A folding crank turns the screw of a car jack, and this is its long member. At the jack it engages a steel eye: a lug 7 mm thick with a 14.5 mm hole and 5.25 mm of rim beyond it. It must go in and out by hand and hold at a slope. At the other end the crank's arm hinges on a 9 mm pin square to the shaft. Two pairs of lugs on that pin, 13.5 mm across and 4.2 mm apart, pass the torque by pressing on the two faces of whatever lies between them. They are pinched out of the pin's sides only once it has been put through. The torque is 25 N m, either way. The hinge must be at least 300 mm from the eye, and the part no more than 450 mm long overall. It is stored damp; 100,000 a year, at low cost.

One 9 mm rod can be shaft, hook and hinge, so nothing has to be joined. At 25 N m it twists at 16 x 25,000 / (π x 9³) = 175 MPa, which bright drawn S355 bears without hardening.

The hook is bent through 167 degrees on a 14 mm centreline radius, wide enough to swing round the eye's rim. A neck of 28 degrees before it brings the centre of the hook's bend back to within 3 mm of the shaft's line, so the crank does not wobble much as it turns.

The hinge end is pressed flat to 17.6 x 3.6 mm. That is the rod's own area, so the metal only moves sideways. It is also the weak place: at 25 N m it twists at about 25,000 / (0.29 x 17.6 x 3.6²) = 380 MPa, close to the shear yield of the pressed steel, so it needs a test. The flat lies between the lugs with 0.6 mm of play and is wider than they are, and its 9.8 mm hole lets the pin swing loosely.

The hinge ends up just over 350 mm from the eye, and the part is about 400 mm long. It is painted after forming.

The part in FreeCAD (millimetres):

```python
"""Crank shaft. Along X, the hinge hole on the origin."""

import math

import FreeCAD as App
import Part
from FreeCAD import Vector

ROD_D = 9
SHAFT_L, NECK_R, NECK_A, NECK_L = 351, 20, 28, 16
HOOK_R, HOOK_A, HOOK_L = 14, 167, 19
FLAT_L, FLAT_W, FLAT_T = 32, 1.96 * ROD_D, 0.4 * ROD_D  # the flat runs out to the rod's end
HINGE_X = 26
HINGE_HOLE = 9.8

flat_x = HINGE_X - FLAT_L
round_x = flat_x - 1.2 * ROD_D


def polar(length, angle):
    a = math.radians(angle)
    return Vector(length * math.cos(a), length * math.sin(a), 0)


point = Vector(HINGE_X - SHAFT_L, 0, 0)
path = [Part.LineSegment(Vector(round_x, 0, 0), point).toShape()]
heading = 180
for radius, angle, length in ((NECK_R, -NECK_A, NECK_L), (HOOK_R, HOOK_A, HOOK_L)):
    half_chord = 2 * radius * math.sin(math.radians(abs(angle) / 4))
    chord = 2 * radius * math.sin(math.radians(abs(angle) / 2))
    arc_mid = point + polar(half_chord, heading + angle / 4)
    arc_end = point + polar(chord, heading + angle / 2)
    path.append(Part.Arc(point, arc_mid, arc_end).toShape())
    heading += angle
    point = arc_end + polar(length, heading)
    path.append(Part.LineSegment(arc_end, point).toShape())

# sections across the rod: local x along Y, local y along Z
across = App.Rotation(Vector(0, 1, 0), Vector(0, 0, 1), Vector(1, 0, 0))

round_end = Part.Wire([Part.makeCircle(ROD_D / 2)])
round_end.Placement = App.Placement(Vector(round_x, 0, 0), across)
rod = Part.Wire(path).makePipeShell([round_end], True, False)

# from the round rod to the flat
flat_end = Part.makePlane(FLAT_W, FLAT_T, Vector(-FLAT_W / 2, -FLAT_T / 2, 0)).OuterWire
flat_end.Placement = App.Placement(Vector(flat_x, 0, 0), across)
transition = Part.makeLoft([round_end, flat_end], True)

flat = Part.makeBox(FLAT_L, FLAT_W, FLAT_T, Vector(flat_x, -FLAT_W / 2, -FLAT_T / 2))
hinge_hole = Part.makeCylinder(HINGE_HOLE / 2, 2 * ROD_D, Vector(0, 0, -ROD_D))

result = rod.fuse(transition).fuse(flat).cut(hinge_hole).removeSplitter()
Part.show(result)
```
